If a robot's swing axis runs away, a dog on the turret hits a lever on the base, and the lever squeezes a rubber block.

Datum: the lever's pivot, with X toward the turret's axis, which is 338 mm away.

- Pivot: a 20 mm shoulder screw that leaves 40.3 mm between the floor and its head.
- Two blocks, 40 mm apart and 40 mm high, flank the lever from X 40 to X 110.
- The dog's nose is 22 mm wide and runs on a 198 mm radius, from 18 mm above the floor upward. It must be met 14 degrees before the lever's centreline, from either side.
- The trough ends at X 168; the turntable is 49 mm above its floor.
- Blow: 31 kN at the lever's head.
- Oil mist and dust; 200 a year.

The blow bends the lever over the block. With 31 kN at 146 mm from the pivot and the block centred at 75 mm, the block answers with 60 kN, and the moment peaks at about 1,670 N m in the middle of the block. A section 39.8 mm wide and 40 mm high then sees 158 MPa, which C45 flat bar takes without hardening.

The width leaves 0.1 mm to each block. The 40 mm thickness matches the blocks and leaves 0.3 mm of play under the screw's head.

At 14 degrees the dog's middle is 198 × sin 14° = 48 mm off the centreline. Less half its nose, that leaves about 37 mm, so the head is 72 mm wide. Its two horns have a 16 mm radius and meet the dog on a round face as the lever turns. Radii of 10 mm join head and shank.

Outline and 20 mm reamed pivot bore are milled in one set-up.

CAD program (FreeCAD, mm):

```python
"""Stop lever."""

import math
import FreeCAD as App
import Part
from FreeCAD import Vector

SLIP = 0.1


def polar(r, angle, about=(0, 0)):
    return Vector(about[0] + r * math.cos(math.radians(angle)), about[1] + r * math.sin(math.radians(angle)), 0)


def belt_ways(rounds):
    """The angle at which a belt that runs anticlockwise round circles (x, y, r) leaves each of them."""
    return [math.degrees(math.atan2(b[1] - a[1], b[0] - a[0]) - math.acos((a[2] - b[2]) / math.dist(a[:2], b[:2]))) for a, b in zip(rounds, rounds[1:] + rounds[:1])]


def belt(*rounds):
    """A face whose outline runs anticlockwise round circles (x, y, r); a negative r is a hollow corner."""
    pairs, ways = zip(rounds, rounds[1:] + rounds[:1]), belt_ways(rounds)
    edges = []
    for k, (a, b) in enumerate(pairs):
        turn = (ways[k] - ways[k - 1]) % 360 if a[2] > 0 else -((ways[k - 1] - ways[k]) % 360)
        edges.append(Part.Arc(*(polar(a[2], ways[k - 1] + turn * f, a) for f in (0, 0.5, 1))).toShape())
        edges.append(Part.LineSegment(polar(a[2], ways[k], a), polar(b[2], ways[k], b)).toShape())
    return Part.Face(Part.Wire(edges))


LEVER_L = 146
LEVER_W = 40
LEVER_T = 40
PIVOT_D = 20
HORN_R, HORN_Y, NECK_R = 16, 20, 10  # the lever's head has a round horn for each way
LEVER = ((0, 0, LEVER_W / 2 - SLIP), (LEVER_L - HORN_R - NECK_R, SLIP - LEVER_W / 2 - NECK_R, -NECK_R), (LEVER_L, -HORN_Y, HORN_R), (LEVER_L, HORN_Y, HORN_R),
         (LEVER_L - HORN_R - NECK_R, LEVER_W / 2 - SLIP + NECK_R, -NECK_R))
SINK_D = PIVOT_D + 1.6
SINK_T = (SINK_D - PIVOT_D) / 2

lever = belt(*LEVER).extrude(Vector(0, 0, LEVER_T))
lever = lever.cut(Part.makeCylinder(PIVOT_D / 2, LEVER_T))
lever = lever.cut(Part.makeCone(PIVOT_D / 2, SINK_D / 2, SINK_T, Vector(0, 0, LEVER_T - SINK_T)))

result = lever
Part.show(result)
```
